Design the inner support of a pivot on which a sprung wheel drive swings under a mobile robot.
- Datum: the pivot axis, level and across the robot, 50 mm above the floor.
- Above it lies the robot's steel floor plate, 4 mm thick, its underside 50 mm over the axis. It may be slotted.
- A steel sleeve is clamped endwise against the part by an M10 bolt at 30 N·m, about 15 kN. The sleeve's end face runs from 10.8 to 14.9 mm diameter. A 20 mm washer lies on the other side. Round the sleeve, the 24 mm flange of the drive's plain bush runs against the part.
- An outer support, which must line up, stands 66 mm away.
- Loads at the axis: 280 N along it, 900 N fore and aft, 500 N up or down.
- Nothing may hang lower than 25 mm above the floor.
- Floor dust; 400 a year.

Of the loads at the axis, the sideways one bends the plate most, and this support takes all of it, because the sleeve is clamped here alone. An 8 mm plate, 52 mm wide where it meets the floor plate, sees 280 × 50 / (52 × 8²/6) = 25 MPa there. The fore-and-aft load adds 900 × 50 / (8 × 52²/6) = 12 MPa. The clamped face is worse off: 15 kN on 84 mm² is 179 MPa, still under the 235 MPa yield of S235.

The plate tapers to 40 mm at its rounded foot, which ends 20 mm below the axis and so 30 mm above the floor. A tab 16 mm wide and 4 mm high fills a slot in the floor plate and locates the lug for welding. It is laser cut and tumbled. The 10.2 mm hole is drilled after welding, in line with the outer support. That alone doesn't line up the sleeve, which stands square to the face it is clamped to: if the weld tilts the plate by half a degree, the sleeve is 0.6 mm off at the outer support. So the sleeve's side is also faced square to the hole after welding, with a cutter on a bar between the two supports, and kept free of paint. The facing is 26 mm across, to clear the bush's flange, and 0.3 mm deep, since half a degree makes 0.23 mm over that width. The flange is 1 mm thick, so the drive still clears the plate round the facing. The sleeve sits 0.3 mm further from the outer support, which does no harm, as it slides in that support's bore.

CAD program (OpenSCAD, mm):

```openscad
// Pivot lug. The inner lug, to which the bolt clamps the sleeve.
// Drawn lying flat: z is the pivot axis, y points up, and the sleeve bears on the facing at z = 7.7.

$fn = 96;

BASE_Z = 100;
BASE_T = 4;
PIVOT_Z = 50;
PIVOT_HOLE = 10.2;
PIVOT_FACING = [26, 0.3];  // diameter and depth; cut square to the hole after welding, and kept free of paint
LUG_T = 8;
LUG_W = 52;
LUG_R = 20;
TENON_W = 16;
eps = 0.01;

// The right half of an outline, and its mirror image.
function both_sides(half) = concat(
    half,
    [for (i = [len(half) - 1 : -1 : 0]) [-half[i].x, half[i].y]]
);

// Points of an arc about c, from angle a to angle b.
function arc(c, r, a, b, n = 24) =
    [for (i = [0 : n]) let (t = a + (b - a) * i / n) c + r * [cos(t), sin(t)]];

module lug_outline() {
    rise = BASE_Z - PIVOT_Z;
    r = LUG_R - 4;
    lean = atan((LUG_W / 2 - LUG_R) / (rise + LUG_R));  // of the sides, from upright
    centre = [LUG_R - r * tan((90 - lean) / 2), r - LUG_R];

    polygon(both_sides(concat(
        arc(centre, r, -90, -lean),
        [[LUG_W / 2, rise], [TENON_W / 2, rise], [TENON_W / 2, rise + BASE_T]]
    )));
}

difference() {
    linear_extrude(LUG_T) lug_outline();

    translate([0, 0, -eps])
        cylinder(d = PIVOT_HOLE, h = LUG_T + 2 * eps);
    translate([0, 0, LUG_T - PIVOT_FACING[1]])
        cylinder(d = PIVOT_FACING[0], h = PIVOT_FACING[1] + eps);
}
```
